- Gives a mower's drive wheel its grip on wet turf, on slopes up to 45%.
- Heights are measured outward along the axle from the wheel's datum plane, in mm.
- Rim: 222.8 across at height 8, tapering to 221.2 at its outer face at 54.5. A flange 230 across ends at 8. Nine keys, about 2 high, run along it; they are 3 wide at height 8 and narrow to 2 at the outer face.
- Wheel cap: screwed on from outside. Its edge, 205.6 to 210 across, stops at 56.2 and can trap rubber against the rim's face.
- Rolling radius 127, which the mower's speed and height rely on. The body and fender leave room to radius 130.
- Load: up to 200 N on the wheel and 63 N of drive force at the ground.
- Sun, rain, grass sap. 120,000 a year.

Sun and rain point to EPDM, and a ring with lugs all round is a compression-moulded part. The mould parts at the zone where the two rows of lugs overlap.

I hold the tyre without glue. Its bore is moulded 2.3 mm smaller in radius than the rim, so it is stretched on by about 2%. Nine grooves, 3.2 mm wide at the flange and 2.2 mm at the rim's face, take the rim's keys and carry the drive force. A bead 2 mm thick turns in over the rim's face, where the cap squeezes it to 1.7 mm and stops the tyre walking off.

On the rim the rest of the tyre moves out with the bore, so every other radius, the grooves' included, is moulded 2.3 mm smaller as well: 124.7 at the lugs' tips and 99.7 at the bead's inner edge. If only the bore allowed for the stretch, the lugs would reach radius 129.2, not 127, and the bead's inner edge would go from radius 102 to about 104.4, so that the cap's edge would catch only 0.6 mm of it instead of 2.2 mm.

For grip there are 18 long lugs on the outer part and 18 shorter ones on the inner part, set half a pitch apart. A lug therefore meets the ground every 10°, or 22 mm. Each stands 9 mm above the tread and is 4 mm wide at its tip, so it can bite into turf. It widens to about 15 mm where it meets the tread, so that it resists folding under the drive force.

The part in CadQuery (millimetres):

```python
"""Tyre."""

import cadquery as cq

FRAME = 3  # thickness of the rim's face
TYRE_R = 127
TREAD_R = 118
RIM_R = 111
CAP_R = 105
TYRE_FROM = 8
TYRE_TO = 59
LUGS = 18
BEAD = 2
DRUM_END = 51.5

RIM_FACE, RIM_KEYS, TYRE_STRETCH = DRUM_END + FRAME, 9, 2.3  # the tyre is moulded 2% under the rim
bore, tread, lug, cap = (r - TYRE_STRETCH for r in (RIM_R, TREAD_R, TYRE_R, CAP_R))  # radii as moulded; on the rim all of them move out


def row(z0, z1, r, start):
    """A ring of lugs from z0 to z1, the first at the start angle."""
    sections = [
        cq.Wire.makePolygon(
            [cq.Vector(x, y, z) for x, y in [(tread - 3, -11), (tread + 2.5, -4.2), (tip, -2),
                                             (tip, 2), (tread + 2.5, 4.2), (tread - 3, 11)]],
            close=True,
        )
        for z, tip in ((z0, r), (32, lug - 0.02), (z1, r))
    ]
    block = cq.Solid.makeLoft(sections, True)
    return cq.Workplane("XY").polarArray(0, start, 360, LUGS).eachpoint(lambda loc: block.moved(loc))


tyre = (
    cq.Workplane("XZ")
    .polyline([(bore + 0.4, TYRE_FROM), (tread - 1, TYRE_FROM), (tread, 32), (tread - 1, TYRE_TO - 1), (tread - 2, TYRE_TO),
               (cap + 0.5, TYRE_TO), (cap + 0.5, RIM_FACE + BEAD), (cap - 3, RIM_FACE + BEAD), (cap - 3, RIM_FACE),
               (bore - 0.4, RIM_FACE)])
    .close()
    .revolve(360, (0, 0, 0), (0, 1, 0))
)
tyre = tyre.union(row(26, TYRE_TO - 0.5, lug - 1.5, 10))
tyre = tyre.union(row(TYRE_FROM, 34, lug - 1.5, 0))

# grooves for the rim's keys
groove = (
    cq.Workplane("XY", origin=(0, 0, TYRE_FROM))
    .moveTo(bore - 0.8, 0)
    .rect(6.4, 3.2)
    .extrude(RIM_FACE - TYRE_FROM, taper=0.6)
    .val()
)
tyre = tyre.cut(cq.Workplane("XY").polarArray(0, 0, 360, RIM_KEYS).eachpoint(lambda loc: groove.moved(loc)))

result = tyre
```
